In a worn load-carrying frame, this plate spreads the push of the wearer's upper back and carries the shoulder harness. Heights are from the frame's datum, widths from the centre line.

- Behind it, a 20 mm wide aluminium tube is bonded on the centre line from 186 to 548 and takes the spine's bending.
- Three M6 bolts pass through both at heights 478, 508 and 538.
- Six M4 harness screws: ±42 at 452, ±49.3 at 528, ±67.4 at 519.6.
- Two cloth strap tabs, 1 mm thick and 42 wide, lie under the upper four screws and must not stand proud of the front.
- A pad 160 wide, from 366 to 549, presses on the front with up to 570 N.
- A label 43 × 68 sits on the centre line at 255.
- Nothing below 162, where the waist joint moves.
- Sweat, rain and sand. 500 a year, at under €10 of material.

The tube takes the bending, so this plate needs only enough stiffness to carry the pad's push out to its edges. Spread over 160 mm, 570 N is 3.6 N/mm. On the 70 mm overhang beside the tube that makes 8.7 N m, about 12 MPa in a 5 mm section. Phenolic laminate does that easily and meets the material cost, which carbon would not.

I rout it from 6 mm sheet, front face up. It widens from 88 mm at the foot to 160 at the head, to back the upper part of the pad and both strap tabs. The tabs lie in seats 1 mm deep, flush with the front. The wings lower down are also cut back by 1 mm, which leaves a raised strip 45 mm wide for the label.

Four slots with bevelled rims take out about 45 g. The front rim is chamfered. The foot stops at 166, above the waist joint.

CAD program (CadQuery, mm):

```python
"""Spine plate. x across, y up, the front face at z = 0."""

import cadquery as cq

SPINE_T = 6
SPINE_FOOT, SPINE_TOP = 166, 548
SPINE_HALF = [(44, SPINE_FOOT, 8), (61, 356, 0), (68, 455, 30), (80, 506, 30), (80, 531, 10), (42, SPINE_TOP, 20)]  # its head backs the shoulder straps
STRIP_W, WING_STEP, WING_TOP, WING_R = 45, 1, 440, 8  # the middle strip stands above the wings
WING = [(STRIP_W / 2, SPINE_FOOT - 20, 0), (90, SPINE_FOOT - 20, 0), (90, WING_TOP, 0), (STRIP_W / 2, WING_TOP, WING_R)]
TAB_SEAT = [(STRIP_W / 2, SPINE_TOP + 20, 0), (STRIP_W / 2, 480, WING_R), (100, 480, 0), (100, SPINE_TOP + 20, 0)]  # a shoulder strap's tab lies in it
LONG_SLOT = [(32, 160, 2), (43.5, 297, 12), (28.5, 322, 2), (28.5, 215, 12)]
UPPER_SLOT = [(42, 330, 2), (53, 360, 10), (56, 425, 6), (31, 425, 6), (31, 360, 10)]
SLOT_BEVEL, RIM_BEVEL = 2.5, 1.5
YOKE_BOLT_Z = (478, 508, 538)
BACKER_BOLT = (42, 452)
BACKING_PITCH = 20
BACKING_AT = 30
M4_CLEAR = 4.5
M6_CLOSE = 6.4
SHOULDER_ROOT = (71, 551)
SHOULDER_SPLAY = 25


def both_sides(half):
    return [*half, *[(-x, y, r) for x, y, r in half[::-1]]]


def outline(corners):
    points = [corner[:2] for corner in corners]
    sketch = cq.Sketch().polygon([*points, points[0]])
    for x, y, radius in corners:
        if radius:
            sketch = sketch.reset().vertices(cq.selectors.NearestToPointSelector((x, y, 0))).fillet(radius)
    return sketch.reset()


SIDES = (-1, 1)
YOKE_BOLTS = [(0, z) for z in YOKE_BOLT_Z]
BACKER_BOLTS = [(side * BACKER_BOLT[0], BACKER_BOLT[1]) for side in SIDES]
BACKING = cq.Location((*SHOULDER_ROOT, 0), (0, 0, 1), -SHOULDER_SPLAY) * cq.Location((0, -BACKING_AT, 0))  # midway between the right strap tab's two screws, on the front face; x runs through both
TAB_BOLTS = [(side * x, y) for side in SIDES for x, y, _ in [(BACKING * cq.Location((end * BACKING_PITCH / 2, 0, 0))).toTuple()[0] for end in SIDES]]
HARNESS_BOLTS = BACKER_BOLTS + TAB_BOLTS

plate = (
    cq.Workplane("XY")
    .placeSketch(outline(both_sides(SPINE_HALF)))
    .extrude(-SPINE_T)
    .faces(">Z")
    .edges()
    .chamfer(RIM_BEVEL)
)

recesses = cq.Workplane("XY").placeSketch(outline(WING), outline(TAB_SEAT)).extrude(-WING_STEP)
plate = plate.cut(recesses).cut(recesses.mirror("YZ"))

slots = cq.Workplane("XY").placeSketch(outline(LONG_SLOT), outline(UPPER_SLOT)).extrude(-SPINE_T)
plate = plate.cut(slots).cut(slots.mirror("YZ"))

wings = plate.faces("|Z").filter(lambda face: abs(face.Center().z + WING_STEP) < 1e-4).vals()
slot_edges = [edge for wing in wings for slot in wing.innerWires() for edge in slot.Edges()]
plate = plate.newObject(slot_edges).chamfer(SLOT_BEVEL)

plate = plate.pushPoints(YOKE_BOLTS).hole(M6_CLOSE)
plate = plate.pushPoints(HARNESS_BOLTS).hole(M4_CLEAR)

result = plate
```
